- Job: hold the two live ends of a vacuum switch apart, form the vacuum wall between them, and carry a floating metal shield.
- Datum: the end face at the moving pole. The other end face is 64 mm away.
- At each end a steel cup, 56 mm across with a 1 mm wall, is brazed on edge over a filler ring 58.2 × 52.4 mm.
- The shield is a steel tube, 46 mm outside, slid in and then rolled out into two beads 50 mm across. They bear at 47.5 mm diameter, 4.2 mm either side of a plane 37 mm from the datum. It may touch nothing else.
- The shield outgrows this part by about 0.2 mm in radius at 820 °C and must grip again when cold.
- A 45 mm hood moves inside.
- 7.2 kV, 60 kV impulse, clean indoor air; at least 55 mm of outside surface path. Diameter at most 70 mm.
- 20,000 a year.

The part must insulate, hold vacuum and survive brazing, so it is 95% class alumina: pressed, fired, then ground on the end faces. The ends are metallised for the filler and the outside is glazed.

The tube is 61 mm outside and 51 mm inside, an even 5 mm wall. The bore clears the shield's beads by 0.5 mm and the hood by 3 mm. With 1 mm outer chamfers, the surface path between the seams is about 65.6 mm.

A rib carries the shield. Its 47 mm bore lets the 46 mm tube pass before beading. The flanks stand at 80° to the axis and the foot is 9 mm wide, so both flanks aim at one point on the axis. A shield that grows evenly in every direction slides along such flanks without jamming, and returns to the same grip. The rib's corners are rounded to 0.3 mm.

The model, in CadQuery:

```python
"""Insulator."""

from math import radians, tan
import cadquery as cq

STROKE = 6
CERAMIC_D, CERAMIC_L, CERAMIC_CHAMFER = 61, 64, 1
CERAMIC_BORE, BORE_CHAMFER = 51, 0.3
RIB_BORE, RIB_FLANK, RIB_R = 47, 80, 0.3
RIB_FOOT = CERAMIC_BORE / tan(radians(RIB_FLANK))
RIB_TIP = RIB_FOOT - (CERAMIC_BORE - RIB_BORE) / tan(radians(RIB_FLANK))
AT_GAP = 40  # where the contacts meet
AT_RIB = AT_GAP - STROKE / 2


def tube(outer, inner, length):
    return cq.Workplane("XY").circle(outer / 2).circle(inner / 2).extrude(length)


rib = (
    cq.Workplane("XZ")
    .polyline([
        (CERAMIC_BORE / 2, AT_RIB - RIB_FOOT / 2),
        (CERAMIC_BORE / 2, AT_RIB + RIB_FOOT / 2),
        (RIB_BORE / 2, AT_RIB + RIB_TIP / 2),
        (RIB_BORE / 2, AT_RIB - RIB_TIP / 2),
    ])
    .close()
    .revolve(360, (0, 0, 0), (0, 1, 0))
)

insulator = (
    tube(CERAMIC_D, CERAMIC_BORE, CERAMIC_L)
    .edges("%CIRCLE").edges(cq.selectors.RadiusNthSelector(0)).chamfer(BORE_CHAMFER)
    .edges("%CIRCLE").edges(cq.selectors.RadiusNthSelector(-1)).chamfer(CERAMIC_CHAMFER)
    .union(rib)
    .edges("%CIRCLE")
    .edges(cq.selectors.BoxSelector(
        (-CERAMIC_D, -CERAMIC_D, AT_RIB - RIB_FOOT),
        (CERAMIC_D, CERAMIC_D, AT_RIB + RIB_FOOT),
    ))
    .fillet(RIB_R)
)

result = insulator
```
